Heights are from the floor, widths from the machine's centreline.
- Job: close the rear of a sweeper's chassis round its drawer, give the drawer's door a sealing face, and carry the rear bumper.
- Side walls, 303 to 307 out, end against it from 176 to 360 up; above that they run on past it. Deck underside: 427. A floor plate, 190 to 194 up, butts against its front.
- Drawer: 568 wide, 199 to 405 up. Slides, 240 to 316 up, fill the gap to the walls.
- The door's seal is 9 wide and runs round the opening.
- A latch cam on the centreline hooks behind the top edge, up to 422, and pulls with 271 N.
- Bumper rail: 520 wide, 128 to 181 up, M6 threads at ±110 and ±220, 154.5 up.
- 450 kg may back into something at 0.3 m/s; the cushion gives 50 mm.
- 300 a year.

One flat plate can do all three jobs, so I laser cut it from 4 mm S235 and weld it to the walls, deck and floor plate.

The opening follows what passes through it: 607 mm wide beside the slides, then 572 mm above them, 2 mm clear of the drawer's sides. That leaves a land 10.5 mm wide at the narrowest, enough for the 9 mm seal. The strip over the opening is 20 mm high and lies right under the deck, which backs it against the latch's 271 N.

The foot narrows to the bumper's 520 mm and has four 6.6 mm holes. Stopping 450 kg from 0.3 m/s takes 20 J, or a mean of 405 N over 50 mm. A cushion pushes harder the further it gives, so I reckon with a peak of twice that, 810 N. The floor plate's welded edge holds the frame 37.5 mm above the screws, so the bending stress is 810 x 37.5 / 1,387 = 22 MPa, far below the 235 MPa at which S235 yields.

CAD program (CadQuery, mm):

```python
"""Tail frame."""

import cadquery as cq

CLEAR = {3: 3.4, 4: 4.5, 5: 5.5, 6: 6.6, 8: 9, 10: 11}
SKIN = 5
FOOT_Z = 436
PLATE = 4
DECK_Z = FOOT_Z - SKIN
UNDER_DECK = DECK_Z - PLATE
WALL_Y = 303
BULKHEAD_X = -745
TAIL_X = 330
TUNNEL_Z = 56
WALL_EDGE = [(BULKHEAD_X, 190, 10), (-700, 150, 20), (-655, TUNNEL_Z, 10), (-320, TUNNEL_Z, 10), (-290, 80, 10), (110, 80, 20), (265, 105, 20), (TAIL_X, 176), (TAIL_X, 370, 10)]
BED_Z = 194
GUIDE_Z = 320
TRAY_W = 568
TRAY_TOP = 405
DOOR_LAP = 10.5
TRAY_Z = BED_Z + 5
GATE = [(WALL_Y + 0.5, TRAY_Z - 2, 4), (WALL_Y + 0.5, GUIDE_Z, 4), (TRAY_W / 2 + 2, 350, 15), (TRAY_W / 2 + 2, TRAY_TOP + 2, 4)]  # right half, round slide and tray
BUMPER_W = 520
BUMPER_Z = (128, 181)
BUMPER_SCREW_Y = (-220, -110, 110, 220)


def outline(corners):
    """A plate through corners (x, y) or (x, y, radius)."""
    plate = cq.Workplane("XY").polyline([c[:2] for c in corners]).close().extrude(PLATE)
    for x, y, *radius in corners:
        if radius:
            corner = cq.selectors.NearestToPointSelector((x, y, PLATE / 2))
            plate = plate.edges(corner).fillet(radius[0])
    return plate


def mirrored(right_half):
    """The corners of a whole outline, from those of its right half."""
    return [*right_half, *[(-x, *rest) for x, *rest in right_half[::-1]]]


BUMPER_SCREWS = [(y, sum(BUMPER_Z) / 2) for y in BUMPER_SCREW_Y]


def make_tail_frame():
    """Drawn lying flat: x is the width from the centreline, y the height from the floor.

    Its sides lie on the walls' ends up to 360; above that it fits between the walls. Its foot carries the bumper.
    """
    y, foot, shoulder = GATE[0][0] + DOOR_LAP, BUMPER_W / 2, WALL_EDGE[-1][1] - 10
    edge = [(foot, BUMPER_Z[0], 6), (foot, WALL_EDGE[-2][1], 6), (y, WALL_EDGE[-2][1], 6), (y, shoulder, 6), (WALL_Y, shoulder), (WALL_Y, UNDER_DECK)]
    return (
        outline(mirrored(edge))
        .cut(outline(mirrored(GATE)))
        .pushPoints(BUMPER_SCREWS)
        .circle(CLEAR[6] / 2)
        .cutThruAll()
    )


result = make_tail_frame()
```
